Current, signals and gas for a welding robot enter through one panel on the back of its base. The base's flat face is about 200 mm wide and 120 high; measured from its centre line and the floor, its opening spans ±82 mm and 20 to 108 mm, with M5 threads at ±90 mm and heights of 18, 64 and 110. The panel carries three flange sockets (bodies 35, 41 and 35 mm; square flanges 44.5, 50.8 and 44.5; M3 screws at 34.9, 39.7 and 34.9 pitch), two M14 × 1 hose unions, a battery box that opens outward (body 56 × 32, flange 74 × 40, M3 at 66 × 26), a 76 × 34 circuit board inside (M3 at 68 × 26) and an M4 earth screw. Plugs are pulled by hand, dust and splashes must stay out, and 300 are needed a year.

Everything has to fit a 164 × 88 mm opening, so I put the sockets in a row on top, with battery box and board side by side below and the unions at one end. The socket flanges then stand 1.35 mm apart.

The plate is 10 mm 6061, laser cut to 194 × 113 mm. The thickness is for the threads: the M3 holes are tapped 5 mm deep and drilled 6.5, which leaves 3.5 mm of metal. No M3 or M4 hole opens a path for water, whether it comes from outside or from the board's side. The unions get ten full turns of M14 × 1.

Socket holes are 0.5 mm over the bodies, and the battery window has 0.3 mm all round. Six 5.5 mm holes take the M5 screws outside the opening, where a gasket seals. The panel is drilled and tapped in a jig and powder coated, with threads and earth seat masked so that the earth screw meets bare metal.

CAD program (build123d, mm):

```python
"""Connector panel."""

import math
from typing import NamedTuple
from build123d import *

X, Y, Z = Vector(1, 0, 0), Vector(0, 1, 0), Vector(0, 0, 1)
CUT = Mode.SUBTRACT


def on_yz(x):
    return Plane.YZ.offset(x)


def facing(origin, out, across=None):
    """A frame at origin with its z along out and its x along across."""
    return Location(Plane(origin, across or (Y if abs(out.X) > 0.9 else X), out))


def polar(radius, angle, centre=(0, 0)):
    return centre[0] + radius * math.cos(math.radians(angle)), centre[1] + radius * math.sin(math.radians(angle))


def ring(pcd, count, first=0):
    return [polar(pcd / 2, first + 360 * k / count) for k in range(count)]


def oblong(u0, u1, v0, v1, radius=0):
    return [(u0, v0, radius), (u1, v0, radius), (u1, v1, radius), (u0, v1, radius)]


class Holes(NamedTuple):
    """A pattern of holes: spots on a face whose z points out of the metal. A depth is the thread's where they are tapped."""
    face: Location
    spots: list
    d: float
    depth: float
    through: bool = False
    pitch: float = 0

    def at(self, lift=0):
        return [self.face * Pos(u, v, lift) for u, v in self.spots]

    @property
    def lead(self):
        return self.pitch or PITCH[self.d]

    @property
    def core(self):
        return math.ceil(round((self.d - self.lead) * 10, 3)) / 10


def holes_yz(x, out, spots, *sizes, **more):
    """Holes at (y, z) spots in a face that looks along +x (out = 1) or -x (out = -1)."""
    return Holes(facing((x, 0, 0), X * out), [(y, out * z) for y, z in spots], *sizes, **more)


PITCH = {3: 0.5, 4: 0.7, 5: 0.8, 6: 1.0, 8: 1.25, 10: 1.5, 12: 1.75, 14: 2.0}  # ISO 261
CLEARANCE = {3: 3.4, 4: 4.5, 5: 5.5, 6: 6.6, 8: 9, 10: 11, 14: 15.5}  # ISO 273
GASKET_GAP = 0.85
UNION_D = 14
UNION_PITCH = 1
BOX_REAR = -295
PANEL_OUTLINE = oblong(-97, 97, 7, 120, 5)
PANEL_TAPS = holes_yz(BOX_REAR, -1, [(y, z) for y in (-90, 90) for z in (18, 64, 110)], 5, 11)
PANEL_T = 10
PANEL_IN = BOX_REAR - GASKET_GAP
PANEL_OUT = PANEL_IN - PANEL_T
SOCKET_SPOTS = {"weld": (-61, 85), "motor": (-12, 85), "encoder": (37, 85)}
SOCKET_SHELL = {"weld": 24, "motor": 28, "encoder": 24}
SHELLS = {24: (35, 38.1, 44.5, 34.9), 28: (41, 44.5, 50.8, 39.7)}  # MIL-DTL-5015 flange receptacles: body, thread, flange, pitch of the screws
SOCKET_SCREWS = {shell: ring(pitch * math.sqrt(2), 4, 45) for shell, (*_, pitch) in SHELLS.items()}
SOCKET_TAPS = holes_yz(PANEL_OUT, -1, [(y + u, z + v) for name, (y, z) in SOCKET_SPOTS.items() for u, v in SOCKET_SCREWS[SOCKET_SHELL[name]]], 3, 5)
UNION_TAPS = holes_yz(PANEL_OUT, -1, [(72, 96), (72, 72)], UNION_D, PANEL_T, True, UNION_PITCH)  # shielding gas, J1 grease
PANEL_EARTH = holes_yz(PANEL_IN, 1, [(76, 59)], 4, 6)
BOARD_AT = (-38, 39)
BOARD_HOLES = (68, 26)
BOARD_SPOTS = [(u * BOARD_HOLES[0] / 2, v * BOARD_HOLES[1] / 2) for u in (-1, 1) for v in (-1, 1)]
BOARD_TAPS = holes_yz(PANEL_IN, 1, [(BOARD_AT[0] + u, BOARD_AT[1] + v) for u, v in BOARD_SPOTS], 3, 5)
BATTERY_AT = (40, 38)
BATTERY_BODY = oblong(-28, 28, -16, 16, 4)
BATTERY_SCREWS = [(u, v) for u in (-33, 33) for v in (-13, 13)]
BATTERY_TAPS = holes_yz(PANEL_OUT, -1, [(BATTERY_AT[0] + u, BATTERY_AT[1] + v) for u, v in BATTERY_SCREWS], 3, 5)


def grown(corners, by):
    """The corners (u, v, radius) of an outline that lies by further out."""
    points = [Vector(c[0], c[1]) for c in corners]
    turn = math.copysign(1, sum(a.cross(b).Z for a, b in zip(points, points[1:] + points[:1])))
    moved = []
    for k, corner in enumerate(corners):
        a, b = (points[k] - points[k - 1]).normalized(), (points[(k + 1) % len(points)] - points[k]).normalized()
        point = points[k] + (a + b).cross(Z) * (turn * by / (1 + a.dot(b)))
        radius = corner[2] if len(corner) > 2 else 0
        moved.append((point.X, point.Y, radius and max(radius + by * math.copysign(1, a.cross(b).Z * turn), min(radius, 0.5))))
    return moved


def outline(corners, plane=Plane.XY, grow=0):
    """A sketch through corners (u, v) or (u, v, radius)."""
    corners, runs = grown(corners, grow), []
    points = [Vector(c[:2]) for c in corners]
    for k, (point, corner) in enumerate(zip(points, corners)):
        a, b = (points[k - 1] - point).normalized(), (points[(k + 1) % len(points)] - point).normalized()
        half, radius = math.radians(a.get_angle(b)) / 2, corner[2]
        reach = radius / math.tan(half)
        runs.append([point + a * reach, point + (a + b).normalized() * (radius / math.sin(half) - radius), point + b * reach] if radius else [point])
    with BuildSketch(plane) as sketch:
        with BuildLine():
            for before, run in zip(runs[-1:] + runs, runs):
                if (run[0] - before[-1]).length > 1e-5:
                    Line(before[-1], run[0])
                if len(run) > 1:
                    ThreePointArc(*run)
        make_face()
    return sketch.sketch


def drilled(holes, d=None, depth=None, above=1):
    """Cuts the holes, or a counterbore of another diameter and depth over them."""
    depth = depth or holes.depth
    with Locations(holes.at(-depth)):
        Cylinder((d or holes.d) / 2, depth + above, align=(Align.CENTER, Align.CENTER, Align.MIN), mode=CUT)


def tapped(holes):
    """Cuts threads; a blind one is drilled three pitches deeper."""
    drilled(holes)
    if not holes.through:
        drilled(holes, holes.core, holes.depth + 3 * holes.lead)


def plate(corners, thickness, holes=(), slots=(), windows=()):
    """A flat piece with holes (spots, diameter), slots (spots, diameter, the piece's travel back and forth along x) and windows."""
    with BuildPart() as piece:
        with BuildSketch():
            add(outline(corners))
            for spots, d in holes:
                with Locations(spots):
                    Circle(d / 2, mode=CUT)
            for spots, d, (low, high) in slots:
                with Locations([(u - (low + high) / 2, v) for u, v in spots]):
                    SlotCenterToCenter(high - low, d, mode=CUT)
            for window in windows:
                add(outline(window), mode=CUT)
        extrude(amount=thickness)
    return piece.part


def spots_on(holes, plane):
    """Where holes lie in a plane's own coordinates."""
    return [(p.X, p.Y) for p in (plane.to_local_coords(place.position) for place in holes.at())]


def screw_holes(taps, plane):
    return spots_on(taps, plane), CLEARANCE[taps.d]


PANEL_FRAME = Location(on_yz(PANEL_OUT))
PANEL_TAPPED = [h._replace(face=PANEL_FRAME.inverse() * h.face) for h in (SOCKET_TAPS, BATTERY_TAPS, UNION_TAPS, BOARD_TAPS, PANEL_EARTH)]
PANEL_SCREWS = Holes(Pos(0, 0, PANEL_T), *screw_holes(PANEL_TAPS, Plane.YZ), PANEL_T, True)


def panel_blank():
    window = [(BATTERY_AT[0] + u, BATTERY_AT[1] + v, radius) for u, v, radius in grown(BATTERY_BODY, 0.3)]
    return plate(PANEL_OUTLINE, PANEL_T, [([spot], SHELLS[SOCKET_SHELL[name]][0] + 0.5) for name, spot in SOCKET_SPOTS.items()], windows=[window])


with BuildPart() as panel:
    add(panel_blank())
    drilled(PANEL_SCREWS)
    for holes in PANEL_TAPPED:
        tapped(holes)

result = panel.part
```
